This plinth carries a standing camera figure and houses its power board. Datum: the table under the figure's axis; x left, y back, z up, in mm.

- Boots: open soles at z 21, with 4.6 bosses at (±17, ±7.5) for 2.2 screws from below. Locate them sideways.
- Plugs up to 19 x 6 come down each leg at (±17, 0).
- Board: 50 wide, y 14 to 47.6, both rear corners chamfered by 4.5, top at z 14; 2.2 screws at (±21.5, 31) and (1.5, 36).
- At the back: USB plug body 12.35 x 6.5 at x -6.5, z 10.8; card 11 x 1 at x 11.5, z 11.65, its seated end at y 50.6, pushed and pulled by hand; reset pin at x -17.3, z 10.8.
- A bottom cover seats at z 13 on 2.2 screws at (±30.4, ±30.4).
- 50 N down through the boots.
- Footprint within a 120 circle.
- 100,000 a year.

The piece is a deck, a skirt and many screw points, needed in large numbers, so it is one ABS moulding with 2 mm walls and 1° of draft. It is open below, and everything inside hangs from the deck.

The plinth is 110 mm across. A flat at y 50 brings the wall close behind the board's sockets. One slide can form all three ports there: a 13.2 x 7.4 mm window for the plug, a 2 mm pinhole, and an 11.6 x 1.6 mm card slot. The slot opens as a funnel into a dish 0.7 mm deep, so the card's end stands 1.5 mm out of the dish floor for the fingertip.

Four rings, 1.2 mm high, fit round the boots' bosses and locate them sideways. Between each pair a 19.5 x 6.5 mm slot passes the plugs. Seven ribs, 4 mm deep, stiffen the deck; none runs toward the sockets.

The model, in CadQuery:

```python
"""Base top."""

import math
import cadquery as cq

WALL, DRAFT, RIB_DRAFT, RIB = 2.0, 1.0, 0.7, 1.1
PILOT, CLEAR = 1.75, 2.5
BOSS_D = 4.6
SIDES = (-1, 1)
BASE_R, BASE_LOW, BASE_TOP, BASE_EDGE = 55, 1.5, 21, 3.5
BASE_FLAT = 50  # the flat that carries the sockets
FOOT_R = 43
COVER_SEAT = 13
POWER_Z = 12.4
POWER_T = 1.6
POWER_SCREWS = [(-21.5, 31), (21.5, 31), (1.5, 36)]
USB_X, CARD_X, RESET_X = -6.5, 11.5, -17.3
USB_WINDOW, RESET_HOLE = (13.2, 7.4), 2  # for a USB-C plug's 12.35 x 6.5 overmould, and for a pin
CARD_SLOT, CARD_DISH, DISH_DEPTH = (11.6, 1.6), (16, 7), 0.9  # for an 11 x 1 microSD card, whose end stands 1.5 out of the dish's floor
PLUG_SLOT = (19.5, 6.5)
LEG_X = 17
BOOT_SCREW_Y = 7.5
X, Y, Z = cq.Vector(1, 0, 0), cq.Vector(0, 1, 0), cq.Vector(0, 0, 1)


def slope(degrees):
    return math.tan(math.radians(degrees))


def rod(d, start, way, length, draft=0.0):
    """A round pin from start along way. It narrows by the draft, or widens if that is negative."""
    start = cq.Vector(start)
    if draft:
        pin = cq.Solid.makeCone(d / 2, d / 2 - length * slope(draft), length, start, way)
    else:
        pin = cq.Solid.makeCylinder(d / 2, length, start, way)
    return cq.Workplane(obj=pin)


def pad(size, corner, plane, length, draft=DRAFT):
    """A rectangle with round corners (square ones if 0), drawn off the plane with draft."""
    sections = []
    for height in (0, length):
        less = height * slope(draft)
        section = cq.Sketch().rect(size[0] - 2 * less, size[1] - 2 * less)
        if corner:
            section = section.vertices().fillet(max(corner - less, 0.3)).reset()
        sections.append(section.moved(cq.Location(cq.Vector(0, 0, height))))
    return cq.Workplane(plane).placeSketch(*sections).loft(ruled=True)


def pilot(at, depth, d=PILOT):
    """A cored hole for a tapping screw, with its lead-in."""
    hole = rod(d + depth * slope(RIB_DRAFT), at, Z, depth, RIB_DRAFT)
    return hole.union(rod(d + 0.8, cq.Vector(at) - Z * 0.1, Z, 0.6, 45 - 5))


def base_skin(inset, low=BASE_LOW):
    """The round plinth with its flat at the back."""
    r, flat = BASE_R - inset, BASE_FLAT - inset
    half = math.sqrt(r**2 - flat**2)
    return (
        cq.Workplane("XY", origin=(0, 0, low))
        .moveTo(-half, flat)
        .threePointArc((0, -r), (half, flat))
        .close()
        .extrude(BASE_TOP - inset - low, taper=DRAFT)
        .faces(">Z")
        .edges()
        .fillet(BASE_EDGE - inset)
    )


FEET = [(sx * FOOT_R / math.sqrt(2), sy * FOOT_R / math.sqrt(2)) for sx in SIDES for sy in SIDES]
BOOT_SCREWS = [(sx * LEG_X, sy * BOOT_SCREW_Y) for sx in SIDES for sy in SIDES]


def base_ports():
    """The card's slot is a funnel in a dish for the fingertip. It lies level with the socket's mouth, so that the card can go nowhere else."""

    def at(x, below, depth=3):
        return cq.Plane(origin=(x, BASE_FLAT - depth, POWER_Z - below), xDir=X, normal=Y)

    dish = [
        pad(CARD_DISH, 2.5, at(CARD_X, 0.75, DISH_DEPTH), 1.2, -40),
        pad([v + 2 for v in CARD_DISH], 3.5, at(CARD_X, 0.75, DISH_DEPTH - 1.2), 20, -1),
    ]
    slot = [
        pad(CARD_SLOT, 0, at(CARD_X, 0.75), 2.5, 0),
        pad(CARD_SLOT, 0, at(CARD_X, 0.75, DISH_DEPTH + 0.4), 0.6, -40),
    ]
    usb = pad(USB_WINDOW, 2.5, at(USB_X, 1.6), 20, -1)
    reset = rod(RESET_HOLE, at(RESET_X, 1.6).origin, Y, 20, -1)
    return [usb, *dish, *slot, reset]


def base_holes():
    slots = [
        pad(PLUG_SLOT, 2, cq.Plane(origin=(s * LEG_X, 0, BASE_TOP + 1), xDir=X, normal=Z * -1), 4, -DRAFT)
        for s in SIDES
    ]
    return [rod(CLEAR, (x, y, BASE_TOP - 3), Z, 6) for x, y in BOOT_SCREWS] + slots


ceiling = BASE_TOP - WALL
seats = [(x, y, COVER_SEAT) for x, y in FEET] + [(x, y, POWER_Z + POWER_T) for x, y in POWER_SCREWS]
part = base_skin(0).cut(base_skin(WALL, BASE_LOW - 1))

# bosses for the cover and the power board, and ribs under the deck
for at in seats:
    part = part.union(rod(BOSS_D, at, Z, ceiling + 0.5 - at[2], -DRAFT))
rib = pad((25, RIB), 0, cq.Plane(origin=(40.8, 0, ceiling - 4)), 4.5, -RIB_DRAFT).intersect(base_skin(WALL / 2))
for angle in (0, 45, 135, 180, 225, 270, 315):
    part = part.union(rib.rotate((0, 0, 0), (0, 0, 1), angle))

# sockets that locate the boots
for x, y in BOOT_SCREWS:
    socket = rod(BOSS_D + 2.4, (x, y, BASE_TOP), Z, 1.2, DRAFT).cut(rod(BOSS_D + 0.3, (x, y, BASE_TOP), Z, 1.2, -5))
    part = part.union(socket)

for tool in [pilot(at, 5.6) for at in seats] + base_holes() + base_ports():
    part = part.cut(tool)

result = part
```
